Glycerine must not leak past the window of a vacuum gauge, and the window must sit central without touching metal at its edge. The case ends in a flange 54 mm across, flat outside 51 mm diameter and rounded by 1.5 mm into a 48 mm opening. Taking the flange's front as zero, the window's back comes to 1.3 mm when a bezel is crimped on. The window is 52.4 mm in diameter. The bezel is 54.2 mm inside, and from 1.7 mm upward its corner curves inward with a 2.1 mm radius. It leaves 44.5 mm of the dial in view, which this part should not cover. Expect -20 to +60 °C, resin vapour outside and shaking from a pump. It is fitted once and never renewed, 20,000 times a year.

An L-shaped ring seals and centres in one piece. Its floor is 1.6 mm thick and is pressed to 1.3 mm, a squeeze of 19%, which leaves some give for the tolerances of the crimp.

The floor runs from 54 mm in to 46 mm diameter. It therefore covers the whole flat of the flange, yet stays outside the 44.5 mm view.

A rim 0.8 mm thick stands around the window and fills most of the 0.9 mm between it and the bezel, so the window cannot shift against metal. The rim rises only 0.9 mm above the floor; a much taller one would be caught in the bezel's curved corner.

NBR stands glycerine and stays elastic at -20 °C. I compression mould the ring, because the step in its section rules out cutting it from sheet. The shape opens to one side, so it comes out of a simple two-part mould.

The part in CadQuery (millimetres):

```python
"""Window seal."""

import cadquery as cq

RIM_D = 54
PANE_D = 52.4
SEAL_BORE, SEAL_T, SEAL_H = 46, 1.6, 2.5

result = (
    cq.Workplane("XY")
    .circle(RIM_D / 2)
    .extrude(SEAL_H)
    .faces(">Z")
    .workplane()
    .cboreHole(SEAL_BORE, PANE_D, SEAL_H - SEAL_T)
)
```
